Inside a robot's upper arm, a rod draws a heavy compression spring together as the arm sinks, and so carries part of the arm's weight. From the rear face of the crosshead that pulls it, which has an M16 thread 23 mm deep, the rod slides in a 20 mm bush, has a sleeve of 20 mm bore pressed onto it to guide the spring, and ends in a 10 mm thick cap, with an 8 mm long nose inside the spring and a 17 mm hole through both, and a 19.6 mm high M16 lock nut; the cap's front face, on which the spring presses, lies at 397 mm when the spring is preloaded, and at 416 mm while it is still free. The pull swings at every pick and reaches 13.9 kN at the end of the range, the inside of the arm is dry, and 200 are needed a year.

The pull comes and goes with every carton, so the slimmest section counts. That is the 13 mm relief beside each thread: 13,900 / 133 = 105 MPa at the very end of the range. In 42CrMo4 that leaves room for the notch of the threads. Square inner corners in the reliefs would be a sharper notch than the threads, right at this section, so they have a radius of 0.4 mm, which still clears the 13.8 mm core of the crosshead's thread.

The rod is turned from bar, 20 mm thick where it slides. The front stud is 20 mm long, 16 of it threaded, and the rod's shoulder seats on the crosshead. The reliefs let each thread run out clear of the full diameter.

Assembly sets the length. With the spring free, the cap's rear face lies at 416 + 10 = 426 mm. The rod ends at 450 mm, so the whole nut finds thread before it has to press. The full 20 mm ends at 385 mm, 4 mm ahead of the preloaded cap's nose at 397 - 8 = 389 mm, so the nut can draw the spring all the way down.

With nothing to hold it by, the rod can't be tightened into the crosshead, and a lock nut that is backed off can unscrew the rod instead: the stud leaves the crosshead after 20 mm, hardly more than the 416 - 397 = 19 mm that the spring grows to its free length with the arm upright. With the arm leaning 20 degrees the spring has 22 mm to grow, and more the further the arm sinks, so rod and spring fly off. A hexagon socket in the rod's rear end, 8 mm across flats and 10 mm deep, takes a key, which must hold the rod whenever the nut is turned. The arm must also stand upright or nearly so: with the arm level the spring has 62 mm to grow, but the nut leaves the rod after 450 - 407 = 43 mm, and would fly off with the cap. The socket ends at 440 mm, behind the preloaded nut, which reaches 427 mm.

CAD program (FreeCAD, mm):

```python
"""Spring rod."""

import math

import FreeCAD as App
import Part
from FreeCAD import Vector

LEAD_IN = 0.5
ROD_D = 20
ROD_M = 16


def half_section(start, outside, inside=(), lead_in=LEAD_IN):
    """The half section of a turned piece from z = start: (diameter, to z) of each step outside and inside, with a lead-in on each edge."""
    def stairs(steps):
        return [Vector(d / 2, 0, z) for (d, end), begin in zip(steps, [start, *(s[1] for s in steps)]) for z in (begin, end)]
    corners = stairs(outside) + stairs(inside or [(0, outside[-1][1])])[::-1]
    points = []
    for a, b, c in zip(corners[-1:] + corners, corners, corners[1:] + corners[:1]):
        size = min(lead_in, round(0.4 * min((b - a).Length, (c - b).Length), 1))
        edge = b.x > 0 and size >= 0.2 and (b - a).cross(c - b).y < 0
        points += [b + (a - b).normalize() * size, b + (c - b).normalize() * size] if edge else [b]
    return Part.Face(Part.makePolygon(points + points[:1]))


ROD_L, ROD_THREAD, ROD_STUD, RELIEF, RELIEF_D = 450, 65, 20, 4, 13
RELIEF_R = 0.4  # clears the core of the crosshead's thread
ROD_KEY, ROD_KEY_DEPTH = 8, 10  # the socket that holds the rod while the nut is turned

section = half_section(-ROD_STUD, [(ROD_M, -RELIEF), (RELIEF_D, 0), (ROD_D, ROD_L - ROD_THREAD), (RELIEF_D, ROD_L - ROD_THREAD + RELIEF), (ROD_M, ROD_L)])
spring_rod = section.revolve(Vector(0, 0, 0), Vector(0, 0, 1), 360)

relief_edges = [e for e in spring_rod.Edges if isinstance(e.Curve, Part.Circle) and abs(e.Curve.Radius - RELIEF_D / 2) < 1e-4]
spring_rod = spring_rod.makeFillet(RELIEF_R, relief_edges)  # the reliefs' inner corners

key_r = ROD_KEY / 2 / math.cos(math.pi / 6)
key_points = [Vector(key_r * math.cos(i * math.pi / 3), key_r * math.sin(i * math.pi / 3), ROD_L) for i in range(6)]
key = Part.Face(Part.makePolygon(key_points + key_points[:1])).extrude(Vector(0, 0, -ROD_KEY_DEPTH))
spring_rod = spring_rod.cut(key)

result = spring_rod
Part.show(result)
```
